Behind the seat of an electric multicopter, two fuse blocks and two contactors at up to 59 V have to be mounted on a painted aluminium bulkhead without any path to it. This part goes between them.

From the centreline and the ground on which the craft stands: fuse blocks of 186 × 80 at (±100, 362), each with M5 threads 75 either side of its middle. Contactors of 84 × 72 at (±125, 262), with M5 threads 30 either side of the middle and 20 below it. Four M4 posts for a cover stand at (±185, 235) and (±40, 310). All screws come from behind, through the 2.5 mm bulkhead; the M5 ones are 16 long and may enter the units by up to 14. Air slots in the bulkhead end at height 216 and must stay open; air collars begin at x ±216. The units weigh 1.9 kg together, and the copper bars, lugs and screws on their terminals another 1.0 kg, all at 1.7 g. One per craft, six a year.

The part has to insulate, stay flat under clamped screws and tolerate warm terminals. Phenolic sheet does all three, and six plates a year are quickly drilled and routed from stock.

It is 400 × 196 mm, from height 216 to 412. That reaches 7 mm past the fuse blocks at the sides and 10 mm past the units above and below, so no unit's edge faces bare bulkhead. It stops level with the air slots' upper edge and 16 mm short of the collars.

The load is small: 2.9 kg at 1.7 g is 48 N over eight M5 screws. So 3 mm is enough, and with the 2.5 mm bulkhead it leaves 10.5 mm of each M5 screw in the unit's thread, within the 14 mm allowed. The holes are plain clearance, 5.5 and 4.5 mm, because the threads are in the units and posts. The corners are rounded by 6 mm.

CAD program (FreeCAD, mm):

```python
"""Power panel."""

import FreeCAD as App
import Part
from FreeCAD import Vector

PANEL_HALF, PANEL_LOW, PANEL_TOP, PANEL_T = 200, 216, 412, 3
FUSE_X = 100
FUSE_Z = 362
CONTACTOR_X = 125
CONTACTOR_Z = 262
GUARD_POSTS = ((185, 235), (40, 310))
CLEAR = {3: 3.4, 4: 4.5, 5: 5.5, 6: 6.6, 8: 9}
SIDES = (1, -1)


def panel_fixings():
    """x, z and thread of all that is screwed through the rear bulkhead and the power panel."""
    return ([(side * (FUSE_X + way * 75), FUSE_Z, 5) for side in SIDES for way in SIDES] + [(side * CONTACTOR_X + way * 30, CONTACTOR_Z - 20, 5) for side in SIDES for way in SIDES]
            + [(side * x, z, 4) for x, z in GUARD_POSTS for side in SIDES])


panel = Part.makeBox(2 * PANEL_HALF, PANEL_TOP - PANEL_LOW, PANEL_T, Vector(-PANEL_HALF, PANEL_LOW, -PANEL_T))
panel = panel.makeFillet(6, [e for e in panel.Edges if e.BoundBox.ZLength > PANEL_T / 2])
holes = [Part.makeCylinder(CLEAR[size] / 2, PANEL_T + 2, Vector(x, z, -PANEL_T - 1))
         for x, z, size in panel_fixings()]
panel = panel.cut(holes)

result = panel
Part.show(result)
```
